Each shell of a ballast grab turns through 75° on a 50 mm pin, ground 0.2 mm under size, inside a fixed sleeve 182 mm long with a 60 mm bore. Two of these bearings line each sleeve, one from either end; the outermost 8 mm at each mouth belongs to a seal and a shim, and grease enters at the sleeve's middle. If a shell jams at full pressure one bearing carries about 260 kN, slow and in wet grit, and 160 are needed a year.

Slow swinging under high load, with grit about, calls for a hard surface and plenty of grease rather than a soft liner. I turn the bush from 16MnCr5 tube, case-harden it and grind it.

At 70 mm long, two bushes leave 26 mm between them in the sleeve. That space fills with grease from the nipple. Four slots, 5 wide and 1.2 deep, run the full length and carry the grease along the pin; a ring groove at mid-length spreads it round. The slots are broached before hardening. The groove and end chamfers leave 62 mm of bearing length, so the jam gives 260,000/(50 × 62) = 84 MPa before the slots.

The wall is 5 mm. The outside is 60.09 for a press fit, which closes the bore a little and leaves about 0.14 mm of the pin's play. Chamfers of 1 mm start the bush in its seat.

CAD program (build123d, mm):

```python
"""Pivot bush."""

from build123d import *

EDGE = 1                              # lead-in chamfer of bores, spigots and bushes
PIVOT_D = 50
BUSH_WALL, BUSH_PRESS = 5, 0.09
PIVOT_BUSH_L = 70
GREASE_GROOVE_W = 6
GREASE_GROOVE_DEPTH = 1
GREASE_SLOT_W, GREASE_SLOT_DEPTH = 5, 1.2               # four along each bush, open to the space that the nipple fills
ON_BASE = (Align.CENTER, Align.CENTER, Align.MIN)


def disc(d, start, length, mode=Mode.ADD):
    with Locations((0, 0, start)):
        Cylinder(d / 2, length, align=ON_BASE, mode=mode)


def bore(d, start, length):
    disc(d, start, length, Mode.SUBTRACT)


d = PIVOT_D
length = PIVOT_BUSH_L
play = 0

outside = d + 2 * BUSH_WALL + BUSH_PRESS
with BuildPart() as bush:
    disc(outside, 0, length)
    bore(d + play, 0, length)
    chamfer(bush.edges().filter_by(GeomType.CIRCLE), EDGE)
    bore(d + 2 * GREASE_GROOVE_DEPTH, (length - GREASE_GROOVE_W) / 2, GREASE_GROOVE_W)
    for turn in (0, 90):
        Box(d + 2 * GREASE_SLOT_DEPTH, GREASE_SLOT_W, length, rotation=(0, 0, turn), align=ON_BASE, mode=Mode.SUBTRACT)

result = bush.part
```
